- Closes the rear end of a palletizing robot's welded floor base and holds two of its four floor anchors.
- Above it lies a 10 mm steel plate, 720 mm wide here, its underside 125 mm over the floor.
- At each end it meets a side beam, 60 mm wide, with outer faces 720 mm apart. The corners must be closed.
- Two anchor tabs bolt to its outer face with M10. From the beam's middle the bolts are at ±268 and ±312 mm, 73 mm under the plate. Their nuts sit inside. Each tab's floor anchor stands 65 mm out from that face, and the tab bears on the face from 14 mm over the floor up.
- Load: up to 2 kN upward at either tab (1,000 Nm of overturning across the 580 mm between them).
- Wet-mopped hall floor; 300 a year.

The beam has to fit under the plate, close two corners and take bolts on its outer face. Box tube in S235 does all three, and it welds to the rest of the base. I take 120 × 60 × 3 mm: 120 mm leaves 5 mm over the floor.

Both ends are sawn at 45°, so the outer face is 720 mm long and the inner 600 mm. The mitres close the tubes at the corners, and until then the open ends let the nuts in.

Each tab pulls only 40 mm from a side beam's middle. That is 2 kN × 40 mm = 80 Nm, or under 3 MPa in this section. The wall round the bolts works harder. The anchor pulls 65 mm out from the face, and the tab pivots on its lower edge, 38 mm under the bolts, so the two bolts together pull the wall outward with 2 kN × 65 / 38 = 3.4 kN. Even if all of that came at one spot, the wall would fold only at about 4π × 235 MPa × (3 mm)² / 4 = 6.6 kN, so 3 mm is enough.

Four 11 mm holes in the outer face take the bolts. A 6 mm hole in the inner face vents the tube while it is welded shut.

The part in CadQuery (millimetres):

```python
"""Rear beam. The origin is the tube's middle, 60 mm under the plate; z points up."""

import cadquery as cq

CLEAR = {3: 3.4, 4: 4.5, 5: 5.5, 6: 6.6, 8: 9, 10: 11, 12: 13.5}
BASE_TOP, BASE_T = 135, 10
BEAM_H, BEAM_W, BEAM_WALL, BEAM_R = 120, 60, 3, 7
SPINE_X = 360
BEAM_Z = BASE_TOP - BASE_T - BEAM_H / 2
TAB_BOLTS = 44
TAB_BOLT_Z = 52
TAB_X = {"Front beam": 605, "Rear beam": 290}

HALF = BEAM_W / 2
VENT_D = 6


def tab_holes(x):
    return [(s * x + e * TAB_BOLTS / 2, TAB_BOLT_Z - BEAM_Z) for s in (-1, 1) for e in (-1, 1)]


name = "Rear beam"

length = 2 * (SPINE_X - HALF)       # length on the axis, mitred ends
bore = (
    cq.Workplane("XY")
    .box(2 * length, BEAM_W - 2 * BEAM_WALL, BEAM_H - 2 * BEAM_WALL)
    .edges("|X")
    .fillet(BEAM_R - BEAM_WALL)
)
tube = cq.Workplane("XY").box(2 * length, BEAM_W, BEAM_H).edges("|X").fillet(BEAM_R).cut(bore)

plan = [(-length / 2 - BEAM_W, -BEAM_W), (length / 2 + BEAM_W, -BEAM_W), (length / 2 - BEAM_W, BEAM_W), (-length / 2 + BEAM_W, BEAM_W)]
tube = tube.intersect(cq.Workplane("XY").polyline(plan).close().extrude(BEAM_H, both=True))

# A beam lies along x with its outer face toward -y; each has a vent for welding
result = (
    tube
    .copyWorkplane(cq.Workplane("XZ", origin=(0, -HALF, 0)))
    .pushPoints(tab_holes(TAB_X[name]))
    .hole(CLEAR[10], BEAM_WALL + 0.5)
    .copyWorkplane(cq.Workplane("ZX", origin=(0, HALF, 0)))
    .pushPoints([(0, 0)])
    .hole(VENT_D, BEAM_WALL + 0.5)
)
```
